This small part passes the weight of a litter box from a load cell to the ground. Heights are from the ground.

Under it goes a rubber pad, 20 mm across and 5 mm high. It passes through a 24.7 mm hole in the base floor, which lies from 7 to 10 mm. Above, the load cell's button has a flat end 6 mm across at 12.5 mm; the rest of the cell starts at 14.5 mm. Between floor and cell there is a square room 29 mm wide.

It takes up to 140 N and must move freely, since any load that leaks into the floor falsifies the weight. It must not drop out when the box is lifted. Floors may be wet. We need 120,000 a year.

All the load has to reach the cell, so nothing but the button may stop the foot. I mould it in ABS, 7.5 mm high, to fill the height between pad and button. The body is 24 mm across, which leaves 0.35 mm all round in the floor's hole.

A 28 mm flange, 2 mm thick, keeps it in the base when the box is lifted. In use the flange hangs 0.5 mm above the floor and carries nothing.

The button presses on a hollow pillar in the middle, 7 mm across with a 3.2 mm bore. Under the 6 mm button about 19 mm² bear, so 140 N gives 7 MPa. A ring-shaped hollow round the pillar leaves walls of about 2 mm and a 2.5 mm sole, so that no thick core sinks. The mould parts under the flange, which also takes the gate.

The model, in FreeCAD:

```python
"""Foot, the way up it stands. Its z = 0 is the underside, which lies on the pad 5 mm above the ground."""

import math
import FreeCAD as App
import Part
from FreeCAD import Vector

DRAFT = 1
CELL_BUTTON = 5.5
CELL_Z = 18
FOOT_D = 24
FOOT_FLANGE_D = 28
FOOT_FLANGE = 2
FOOT_SOLE = 2.5
PAD_H = 5


def slope(angle):
    return math.tan(math.radians(angle))


def outline(*corners):
    """A face through the (x, z) corners; a third number rounds that corner. The last corner stays sharp."""
    points = [Vector(c[0], 0, c[1]) for c in corners]
    edges = []
    last = points[-1]
    for i, c in enumerate(corners):
        p = points[i]
        if len(c) > 2:
            back = (points[i - 1] - p).normalize()
            ahead = (points[i + 1] - p).normalize()
            half = back.getAngle(ahead) / 2
            setback = c[2] / math.tan(half)
            start, end = p + back * setback, p + ahead * setback
            middle = p + (back + ahead).normalize() * (c[2] / math.sin(half) - c[2])
            edges.append(Part.LineSegment(last, start).toShape())
            edges.append(Part.Arc(start, middle, end).toShape())
            last = end
        else:
            edges.append(Part.LineSegment(last, p).toShape())
            last = p
    return Part.Face(Part.Wire(edges))


def upright(*corners):
    """A body round the z axis, from (radius, z) corners."""
    return outline(*corners).revolve(Vector(0, 0, 0), Vector(0, 0, 1), 360)


def post(at, way, d, length, draft=DRAFT):
    """A boss or core pin of diameter d at its tip, which widens along the way."""
    return Part.makeCone(d / 2, d / 2 + length * slope(draft), length, at, way)


# slides in the base floor and bears on the load cell's button
top, r, flange_r = CELL_Z - CELL_BUTTON - PAD_H, FOOT_D / 2, FOOT_FLANGE_D / 2
foot = upright((0, 0), (r - 0.15, 0, 1), (r, top - FOOT_FLANGE), (flange_r, top - FOOT_FLANGE), (flange_r - 0.05, top), (0, top))
foot = foot.cut(upright((r - 2, top), (r - 2.2, FOOT_SOLE, 0.8), (3.6, FOOT_SOLE, 0.8), (3.5, top)))
foot = foot.cut(post(Vector(0, 0, FOOT_SOLE), Vector(0, 0, 1), 3.2, top))

result = foot
Part.show(result)
```
